- Holds a wheel hub on its shaft by pressing on the hub's outer end.
- Hub end: 31.8 mm outside with a 1 mm chamfer; 20 mm bore with a 0.5 mm chamfer and a keyway.
- The shaft stops 1 mm inside that end and has an M8 thread on its axis.
- The screw is a countersunk M8 x 25, 90°, head 17.9 mm, tightened to 20 N m. It may not stand proud.
- The wheel's 32 mm centre hole must slide over everything here, so that the wheel comes off while the hub stays on.
- Open to sewage splash.
- Four a year.

The wheel has to pass over it, which caps the diameter at 32. I take 30 mm: it clears the wheel's hole by 1 mm all round and still bears on the hub outside the 20 mm bore.

The washer bridges that bore, because the shaft ends short and gives no support. It is therefore 6 mm thick. The countersink for the flush head is 4.5 deep and leaves 1.5 mm of straight 9 mm hole below.

At 20 N m the screw pulls with about 20 / (0.2 × 0.008) = 12.5 kN. Spread over the ring from 21 to 29.8 mm, less the keyway, that presses the hub with 37 MPa. The material is stainless 316 for the splash, turned, drilled and parted from bar, with the parted side faced afterwards.

CAD program (build123d, mm):

```python
"""Hub washer."""

from build123d import *

UP = (Align.CENTER, Align.CENTER, Align.MIN)
CLEAR = {3: 3.4, 5: 5.5, 6: 6.6, 8: 9, 10: 11}  # clearance holes
SUNK_HEADS = {3: (6.72, 2), 8: (17.92, 5)}  # ISO 10642: diameter, key
HUB_WASHER_D = 30
HUB_WASHER_T = 6

with BuildPart() as washer:
    Cylinder(HUB_WASHER_D / 2, HUB_WASHER_T, align=UP)
    with Locations((0, 0, HUB_WASHER_T)):
        CounterSinkHole(CLEAR[8] / 2, SUNK_HEADS[8][0] / 2, counter_sink_angle=90)

result = washer.part
```
